On the side of a robot's forearm a tool hose lies in a reserve loop, and this piece must keep the loop in its plane while it pays out and draws back. Measured from the hose's guide, x backwards and y across, the hose in its 44 mm spring runs along y = 0, turns on a radius of 130 mm with its middle 1,100 mm back at the farthest, returns at y = 260, and rolls forward by up to 550 mm, with its middle 32 mm above four M6 standoffs at (674, 73), (654, 236), (567, 60) and (547, 223). Two service caps of 44 mm below it, at (590, 183) and (639, 28), must stay within reach, hose and spring weigh about 4 kg, and the arm shakes them in every position; 100 are needed a year.

The loop needs a floor, and walls where it presses outwards. The floor is 3 mm sheet that reaches 1,110 mm back. The wall beside the straight run stands 29 mm from the hose's middle, so the spring has 7 mm of play, and its 30 mm lip turns in over the hose to keep it from slipping off the floor, which stands upright in every position of the arm. The return run has the same wall and lip. A wall of 250 mm without a lip would not be enough: the bend would leave it after 210 of its 550 mm, and nothing would keep the bend and the return run from swinging out, away from the floor. So this wall too runs forward to 420 mm from the guide, where the bend meets it after its full 550 mm, and both ends of the bend lie under a lip all the way. The floor follows it there as a strip from y = 245 outwards, for the elbow motor stands between the two runs and reaches to y = 239.

All standoffs lie in the front half, so the rear hangs free by more than 400 mm. The two walls and their lips stiffen it there, which flat sheet would not do.

Two 52 mm holes open the way to the caps; the spring lies over 20 mm of the one at (639, 28), so there the hose is first drawn aside by hand. Towards the guide the floor narrows to a strip under each run.

5052-H32 bends on a 3 mm radius without cracking. The blank is laser cut, its edges are brushed for the hose's sake, and the lips are bent first, while the brake can still reach them.

The model, in CadQuery:

```python
"""Hose tray. The origin is at the hose's guide, level with the standoffs' ends; x points forwards, so places behind the guide are negative."""

import math
import cadquery as cq

FOREARM_DROP = 55
BRUSHED = 0.3  # the edge break of laser-cut and sawn pieces that are too large for the tumbler
SEALING_CAP = 44
ARM_PADS = -133
RETURN_LEAN = 7
RETURN_BEND = 130
TRAY_SHEET, TRAY_DEPTH, TRAY_LIP, TRAY_ROOM = 3, 58, 30, 29  # room: from the hose's middle to a wall
TRAY_BACK, TRAY_WALLS, TRAY_WEB, TRAY_FRONT = -1110, -1010, -535, -420  # from the guide; both walls run from TRAY_WALLS to TRAY_FRONT

ARM_SIDE = cq.Location(cq.Plane((0, FOREARM_DROP, ARM_PADS), (1, 0, 0), (0, 0, -1)))
BELT_PORTS = [(-208, 80), (-238, -80)]
TRAY_THREADS = [(x, y) for x in (-278, -170) for y in (-40, 125)]
TRAY_AT = cq.Location(cq.Plane((400, FOREARM_DROP + 30, -150), (1, 0, 0), (0, 0, -1))) * cq.Location((0, 0, 0), (0, 0, 1), RETURN_LEAN)


def in_tray(spots):
    """Spots of the arm's side, as seen in the tray's frame."""
    return [(TRAY_AT.inverse * ARM_SIDE * cq.Location((x, y, 0))).toTuple()[0][:2] for x, y in spots]


TRAY_LOW, TRAY_HIGH = TRAY_SHEET - TRAY_ROOM, 2 * RETURN_BEND + TRAY_ROOM - TRAY_SHEET  # where the bends begin
TRAY_LAND = 5  # the rim runs square to a bend for so far
TRAY_OUTLINE = [  # the elbow motor stands between the two strips at its front
    *[(TRAY_WALLS, TRAY_LOW, 0), (TRAY_FRONT, TRAY_LOW, 0), (TRAY_FRONT, 18, 6), (TRAY_WEB, 18, 20)],
    *[(TRAY_WEB, 245, 20), (TRAY_FRONT, 245, 6), (TRAY_FRONT, TRAY_HIGH, 0), (TRAY_WALLS, TRAY_HIGH, 0)],
    *[(TRAY_WALLS, TRAY_HIGH - TRAY_LAND, 3), (TRAY_BACK, TRAY_HIGH - 90, 40), (TRAY_BACK, TRAY_LOW + 90, 40), (TRAY_WALLS, TRAY_LOW + TRAY_LAND, 3)],
]
TRAY_HOLES = [(7, in_tray(TRAY_THREADS)), (SEALING_CAP + 8, in_tray(BELT_PORTS))]

sheet, top = TRAY_SHEET, TRAY_DEPTH + TRAY_SHEET


def square_edge(edge):
    """Whether this is a cut edge of the bent sheet, where the faces meet square, and not a line where a bend begins."""
    if math.isclose(edge.Length(), sheet, abs_tol=1e-4):
        return False
    full_length = math.isclose(edge.Length(), TRAY_FRONT - TRAY_WALLS, abs_tol=1e-3)
    return not full_length or TRAY_LOW + 1 < edge.Center().y < TRAY_HIGH - 1


base = cq.Workplane("XY").polyline([(x, y) for x, y, _ in TRAY_OUTLINE]).close().extrude(sheet)
for x, y, radius in TRAY_OUTLINE:
    if radius:
        base = base.edges("|Z").edges(cq.selectors.NearestToPointSelector((x, y, sheet / 2))).fillet(radius)
for size, spots in TRAY_HOLES:
    base = base.cut(cq.Workplane("XY").pushPoints(spots).circle(size / 2).extrude(sheet))

# a wall with its two bends and its lip
inner, outer = sheet * math.sqrt(0.5), 2 * sheet * math.sqrt(0.5)
wall = (
    cq.Workplane("YZ", origin=(TRAY_WALLS, 0, 0))
    .moveTo(TRAY_LOW, 0)
    .threePointArc((TRAY_LOW - outer, 2 * sheet - outer), (TRAY_LOW - 2 * sheet, 2 * sheet))
    .lineTo(TRAY_LOW - 2 * sheet, TRAY_DEPTH)
    .threePointArc((TRAY_LOW - outer, TRAY_DEPTH + outer), (TRAY_LOW, top + sheet))
    .lineTo(TRAY_LOW + TRAY_LIP, top + sheet)
    .lineTo(TRAY_LOW + TRAY_LIP, top)
    .lineTo(TRAY_LOW, top)
    .threePointArc((TRAY_LOW - inner, TRAY_DEPTH + inner), (TRAY_LOW - sheet, TRAY_DEPTH))
    .lineTo(TRAY_LOW - sheet, 2 * sheet)
    .threePointArc((TRAY_LOW - inner, 2 * sheet - inner), (TRAY_LOW, sheet))
    .close()
    .extrude(TRAY_FRONT - TRAY_WALLS)
)

tray = base.union(wall).union(wall.mirror("XZ", (0, RETURN_BEND, 0)))
tray = tray.edges().filter(square_edge).chamfer(BRUSHED)

result = tray
```
